The middle of a servo motor's case holds the stator, joins two end shields and carries away the heat. Distances run from the front face; the shaft is the axis and y points up.

- Length between shields: 101 mm. Their spigots are 122 mm (front) and 118 mm (rear) in diameter, each 6 mm long.
- Each shield has four M5 screws, at (37, 57) mm and its three quarter-turns.
- Steel stator pack: 122.18 to 122.29 mm across, from 15.5 to 75.5 mm. It passes 28.6 N m at up to 100 °C and must survive −20 °C.
- A connector pedestal, curved for a 129 mm barrel, stands on top. Its two M4 screws are at x = ±10.5, 79.5 mm back, with an M4 earth screw between them.
- A 5 mm pin at 65.5 mm clocks the stack.
- Leads need 21 × 8 mm, centred 88.5 mm back.
- 12,000 a year.

The section is the same from end to end, so I extrude it in 6063-T6, saw it and bore it. A casting would need draft along all 101 mm.

The 122 mm bore runs 75.5 mm deep and ends at a shoulder 2 mm high, which stops the stator. The pack is shrunk in. Aluminium outgrows steel by 0.11 mm at 100 °C, and with an H7 bore at least 0.03 mm of grip remains. The 3.5 mm wall is highly stressed at −20 °C with the tightest pack, close to yield.

The M5 screws lie 68 mm from the axis, outside the barrel, so ribs 10 mm wide carry them with 2.5 mm of metal beside each thread. There are eight ribs. Four are tapped 16 mm deep from both ends, and the others add cooling surface. The pedestal's screws fall behind the shoulder, where the wall is 5.5 mm. The earth lug gets a milled flat 0.3 mm below the barrel's top.

The part in build123d (millimetres):

```python
"""Housing. Z runs to the rear from its front face, and Y points up.

A size that ends in _AT is measured from the motor's mounting face, which lies HOUSING_AT ahead of that front face."""

from math import hypot, radians, tan
from build123d import *

FLANGE = 130
AXIS_HEIGHT = FLANGE / 2
LEAD_IN = 0.5
PITCH = {2.5: 0.45, 3: 0.5, 4: 0.7, 5: 0.8, 6: 1}
DRILL_POINT = 140
HOUSING_AT = 13.5
REAR_SHIELD_AT = 114.5
HOUSING_L = REAR_SHIELD_AT - HOUSING_AT
BARREL_D, RIB_W, RIB_OFFSET, RIB_EDGE_R, RIB_ROOT_R = 129, 10, 37, 1.5, 3
CASE_SCREWS = [(RIB_OFFSET, 57), (-57, RIB_OFFSET), (-RIB_OFFSET, -57), (57, -RIB_OFFSET)]
CASE_THREAD_L = 16
REAR_BORE = 118
LEAD_HOLE_W, LEAD_HOLE_L, LEAD_HOLE_R, LEAD_HOLE_AT = 21, 8, 3.5, 102
FOOT_SCREW_X, FOOT_SCREW_AT = 10.5, 93
EARTH_SEAT_D = 10
EARTH_SEAT_L = 4
EARTH_SEAT_Y = 64.2
STACK_AT, LAMINATION, LAMINATIONS = 29, 0.5, 120
STACK_L = LAMINATION * LAMINATIONS
STACK_END_AT = STACK_AT + STACK_L
STATOR_D = 122
STATOR_PIN_D = 5
STATOR_PIN_AT = 79


def drill_depth(thread, length):
    """How deep the tapping drill goes at its full diameter."""
    return round(length + 2 * PITCH[thread], 1)


def point_length(diameter):
    return diameter / 2 / tan(radians(DRILL_POINT / 2))


def half_section(*corners):
    """A closed outline of (radius, z), to be revolved about Z. A corner with a third value is rounded by it."""
    with BuildSketch(Plane.XZ) as outline:
        with BuildLine():
            Polyline(*[corner[:2] for corner in corners], close=True)
        make_face()
        for r, z, rounding in [corner for corner in corners if len(corner) == 3]:
            fillet(outline.vertices().sort_by_distance((r, z, 0))[0], rounding)
    return outline.sketch


def tapped_hole(thread, length):
    """A blind tapped hole with its chamfer and the drill's point, from z = 0 down."""
    major, core, depth = thread / 2, (thread - PITCH[thread]) / 2, drill_depth(thread, length)
    with BuildPart() as hole:
        revolve(half_section((0, 0), (major + 0.2, 0), (major, -0.2), (major, -length), (core, -length), (core, -depth), (0, -depth - point_length(2 * core))), Axis.Z)
    return hole.part


def top_plane(y, z=0):
    """Looks down on a round piece from the height y; the plane's x runs against the part's, and its y runs to the rear from z."""
    return Plane((0, y, z), x_dir=(-1, 0, 0), z_dir=(0, 1, 0))


def case_outline():
    """The barrel with two ribs at each corner, which housing and shields share."""
    with BuildSketch() as outline:
        Circle(BARREL_D / 2)
        with PolarLocations(RIB_OFFSET, 4):
            Rectangle(RIB_W, FLANGE)
        fillet([v for v in outline.vertices() if abs(hypot(v.X, v.Y) - BARREL_D / 2) < 0.01 and min(abs(v.X), abs(v.Y)) > 1], RIB_ROOT_R)
        fillet([v for v in outline.vertices() if max(abs(v.X), abs(v.Y)) > FLANGE / 2 - 0.01], RIB_EDGE_R)
    return outline.sketch


def housing_bores():
    """(radius, z) through the housing: the stator's seat, its shoulder and the rear register."""
    front, rear, shoulder = STATOR_D / 2, REAR_BORE / 2, STACK_END_AT - HOUSING_AT
    return [(front + LEAD_IN, 0), (front, 1), (front, shoulder), (rear, shoulder), (rear, HOUSING_L - 1), (rear + LEAD_IN, HOUSING_L)]


with BuildPart() as housing:
    extrude(case_outline(), HOUSING_L)
    revolve(half_section((0, 0), *housing_bores(), (0, HOUSING_L)), Axis.Z, mode=Mode.SUBTRACT)
    with Locations(*[Location((x, y, 0), (180, 0, 0)) for x, y in CASE_SCREWS], *[Location((x, y, HOUSING_L)) for x, y in CASE_SCREWS]):
        add(tapped_hole(5, CASE_THREAD_L), mode=Mode.SUBTRACT)
    # Under the pedestal: the lead opening, three threads, the stator pin's hole and the earth screw's seat
    with BuildSketch(top_plane(AXIS_HEIGHT, -HOUSING_AT)):
        with Locations((0, LEAD_HOLE_AT)):
            RectangleRounded(LEAD_HOLE_W, LEAD_HOLE_L, LEAD_HOLE_R)
        with Locations(*[(x, FOOT_SCREW_AT) for x in (-FOOT_SCREW_X, 0, FOOT_SCREW_X)]):
            Circle(4 / 2)
        with Locations((0, STATOR_PIN_AT)):
            Circle(STATOR_PIN_D / 2)
    extrude(amount=-10, mode=Mode.SUBTRACT)
    with BuildSketch(top_plane(EARTH_SEAT_Y, FOOT_SCREW_AT - HOUSING_AT - EARTH_SEAT_L / 2)):
        SlotCenterToCenter(EARTH_SEAT_L, EARTH_SEAT_D, rotation=90)
    extrude(amount=1, mode=Mode.SUBTRACT)

result = housing.part
```
